Inside a drone's pod, two battery packs slide in side by side from the front. Halfway along them the pod needs a cross frame that holds the shell's shape and keeps the packs from swinging sideways.

Positions are from the pod's centre line and parting, z up. The shell's inside at this station is 83.5 half wide, 96.5 high and 79 deep, with a flat belly. Each pack is 57 wide and 76 high, weighs 1.7 kg, and has 0.5 between it and its twin. They stand on a floor at z -70 that is 3 thick and 100 wide and runs through the frame. Sideways load is 100 N at 3 g.

Leads pass above the packs, out to y ±41, between z 38 and 61. A rail for the main link plug ends here in a tenon at y 35 to 45, z 70 to 76, and brings the hand's push on that plug. A seam strip runs along each wall, 14 high about the parting and reaching in to y 81.7. 150 a year.

This is a flat ring with many openings, so I laser it from 3 mm birch plywood and varnish it. Plywood is light and bonds well to both shells.

The packs share one opening, 115.7 wide, which leaves 0.6 mm beside each outer flank: enough to slide, too little to swing. Its lower edge meets the slot for the floor, and about 6 mm of wood still passes underneath, so the ring stays closed.

Above the packs a bar of 15 mm ties the two sides together. Over it a window 124 wide lets the leads through and leaves a 12 mm rim under the deck. The rail's tenon would land in that window, so an island of wood stays 8 mm round its mortise and joins the rim. The mortise has 0.15 a side. Notches at the parting let the seam strips run past in one piece.

The part in CadQuery (millimetres):

```python
"""Battery frame, drawn flat: x is the pod's y, y is the pod's z, and the thickness runs aft along z."""

import math
import cadquery as cq

SIDES = (-1, 1)  # port, starboard
POD_WALL = 1.0
BOND = 0.1  # glue line round a tube or a frame
SKIN_GAP = 0.18  # glue line between a skin and what is bonded to it
STRIP_T = 1.3
WAIST_STRIP = 7
DRAFT = 2
PLY, THICK_PLY = 3, 6
FIT = 0.15  # play a side in a sintered or laser-cut socket
XT90_DEEP = 16
POD_MID = 200  # half the middle shell's length
POD_W, POD_FLAT, POD_DEPTH, POD_H, POD_CROWN, POD_FULL = 85, 51, 80, 98, 2, 2.3  # half width, half the flat belly, below and above the parting
ARMING_AT = (-125, 40, 92)
RAIL_TENON = 10
FRAME_RIM = 12
BATTERY_FRAME_X = -100
FLOOR_Z = -70
FLOOR_W = 100
PACK_SIZE = (190, 57, 76)
PACK_PLAY = 0.6
PACK_GAP = 0.5
TRAY_Z = 30


def quarter(half, high, full, flat=0.0, draft=DRAFT):
    """Points (y, z) of a quarter section from its widest line to its crown or flat; full 2 is an ellipse, 3 is squarer."""
    points = []
    for k in range(9):
        c, s = abs(math.cos(math.pi * k / 16)), math.sin(math.pi * k / 16)
        r = (c ** full + s ** full) ** (-1 / full)
        points.append((flat + (half - flat - math.tan(math.radians(draft)) * abs(high) * r * s) * r * c, high * r * s))
    return points


def pod_row(x, wall=0.0):
    """Half width, half flat, depth and height of the pod's middle shell at x."""
    crown = POD_CROWN * (x / POD_MID) ** 2
    return POD_W - crown - wall, POD_FLAT, POD_DEPTH - wall, POD_H - crown - wall


def panel_of(x, y, r=0.0):
    """A rectangular plate between these limits, with corners of radius r."""
    x, y = sorted(x), sorted(y)
    panel = cq.Workplane("XY").moveTo(sum(x) / 2, sum(y) / 2).rect(x[1] - x[0], y[1] - y[0]).extrude(PLY)
    return panel.edges("|Z").fillet(r) if r else panel


def pod_section(x, inset=0.0):
    """The inside of the middle shell at x as a plate, less the glue line and inset."""
    half, flat, depth, high = pod_row(x, POD_WALL + BOND)
    half, flat, depth, high = half - inset, flat - inset / 4, depth - inset, high - inset
    crown = quarter(half, high, POD_FULL)
    belly = quarter(half, -depth, POD_FULL, flat)
    over = crown + [(-y, z) for y, z in reversed(crown[:-1])]
    step = math.pi / 16
    lean = math.tan(math.radians(DRAFT)) * step
    across = ((half - flat) * step, 0)
    return (
        cq.Workplane("XY")
        .spline(
            over,
            tangents=[(-lean * high, step * high), (-lean * high, -step * high)],
            parameters=list(range(len(over))),
            scale=False,
        )
        .spline(
            [(-y, z) for y, z in belly],
            tangents=[(lean * depth, -step * depth), across],
            parameters=list(range(len(belly))),
            scale=False,
        )
        .lineTo(*belly[-1])
        .spline(
            belly[::-1],
            tangents=[across, (lean * depth, step * depth)],
            parameters=list(range(len(belly))),
            scale=False,
        )
        .close()
        .extrude(PLY)
    )


def waist(x):
    """y of a joining strip's outside at the parting and at its edges, and of its inside."""
    def widths(u):
        half, flat, depth, high = pod_row(u, POD_WALL + SKIN_GAP)
        drawn = half - math.tan(math.radians(DRAFT)) * WAIST_STRIP
        return half, min(a + (drawn - a) * (1 - (WAIST_STRIP / h) ** POD_FULL) ** (1 / POD_FULL) for a, h in ((0, high), (flat, depth)))
    return *widths(x), widths(x)[1] - STRIP_T * math.hypot(1, widths(x + 0.5)[1] - widths(x - 0.5)[1])


def waist_notches(x):
    inside = min(waist(x + d)[2] for d in (0, PLY)) - BOND
    return [panel_of((s * inside, s * POD_W), (-WAIST_STRIP - FIT, WAIST_STRIP + FIT)) for s in SIDES]


def floor_notch(top):
    return panel_of((-FLOOR_W / 2 - FIT, FLOOR_W / 2 + FIT), (FLOOR_Z - PLY, top))


def upper_window(x, half, sill):
    return pod_section(x, FRAME_RIM).intersect(panel_of((-half, half), (sill, 200), 4))


def battery_ring(x):
    half = PACK_SIZE[1] + PACK_GAP / 2 + PACK_PLAY
    return (
        pod_section(x)
        .cut(panel_of((-half, half), (FLOOR_Z - 0.5, FLOOR_Z + PACK_SIZE[2] + PACK_PLAY), 1))
        .cut(floor_notch(FLOOR_Z))
    )


RAIL_Z = ARMING_AT[2] - XT90_DEEP - THICK_PLY


def rail_mortise(rim=FIT):
    y, half = ARMING_AT[1], RAIL_TENON / 2 + rim
    return panel_of((y - half, y + half), (RAIL_Z - rim, RAIL_Z + THICK_PLY + rim))


frame = (
    battery_ring(BATTERY_FRAME_X)
    .cut(upper_window(BATTERY_FRAME_X, 62, TRAY_Z - 8).cut(rail_mortise(8)))
    .cut(rail_mortise())
)
for notch in waist_notches(BATTERY_FRAME_X):
    frame = frame.cut(notch)

result = frame
```
